Four of these carry a bench shaker that weighs 6.7 kg with its load and runs at up to 1500 rpm. What is left of its unbalance pushes sideways, up to about 21 N in all, once a turn. The feet must not let the machine sway in resonance, and must not slide on a smooth bench.

Datum is the bench. The floor's underside is 12 mm above it: 1.2 mm of steel with a 4.5 mm hole, and above that a 6 mm steel plate tapped M4. The nearest other screw head starts 23 mm from the foot's axis. The fixing must stay tight through years of vibration and must never touch the bench. Benches are wiped with 70% ethanol. Quantity: 4,000 a year.

Sway decides the rubber. At 80 Shore A I estimate 125 N/mm sideways for each foot, so √(4 x 125,000 / 6.7) = 273 rad/s, or about 2,600 rpm, well above running speed. At 50 Shore A the stiffness falls to roughly a quarter, and the resonance lands near 1,300, within the running range.

The foot is 36 mm across and 12 high, with a flat sole for grip and a 26 mm neck against the floor. It is NBR, pressed in a mould that parts at the rounded rim, where the shape is widest.

Rubber under a screw head creeps and the screw loosens. So the 6 mm hole takes a steel spacer 6 mm long, through a web 7 mm thick: the screw tightens on steel and squeezes the rubber by 1 mm. An 11 mm recess, 5 mm deep, takes washer and head and keeps them about 2 mm off the bench. It widens slightly toward the sole for release.

CAD program (FreeCAD, mm):

```python
"""Foot."""

import FreeCAD as App
import Part
from FreeCAD import Vector

BASE_Z = 12
FOOT_D = 36
FOOT_RIM = 2
FOOT_NECK, FOOT_WEB, FOOT_BORE = 26, 7, 11  # 80 Shore A: the laden shaker sways at 2600 rpm, far above top speed
SPACER_D = 6


def foot_section():
    rim = FOOT_D / 2 - FOOT_RIM
    points = [(rim, 0), (FOOT_BORE / 2 + 0.3, 0), (FOOT_BORE / 2, BASE_Z - FOOT_WEB), (SPACER_D / 2, BASE_Z - FOOT_WEB), (SPACER_D / 2, BASE_Z),
              (FOOT_NECK / 2, BASE_Z), (FOOT_NECK / 2 + 0.5, BASE_Z / 2), (rim, 2 * FOOT_RIM)]
    outline = Part.makePolygon([Vector(x, 0, z) for x, z in points])
    arc = Part.Arc(Vector(rim, 0, 2 * FOOT_RIM), Vector(FOOT_D / 2, 0, FOOT_RIM), Vector(rim, 0, 0))
    return Part.Face(Part.Wire(outline.Edges + [arc.toShape()]))


foot = foot_section().revolve(Vector(0, 0, 0), Vector(0, 0, 1), 360)

result = foot
Part.show(result)
```
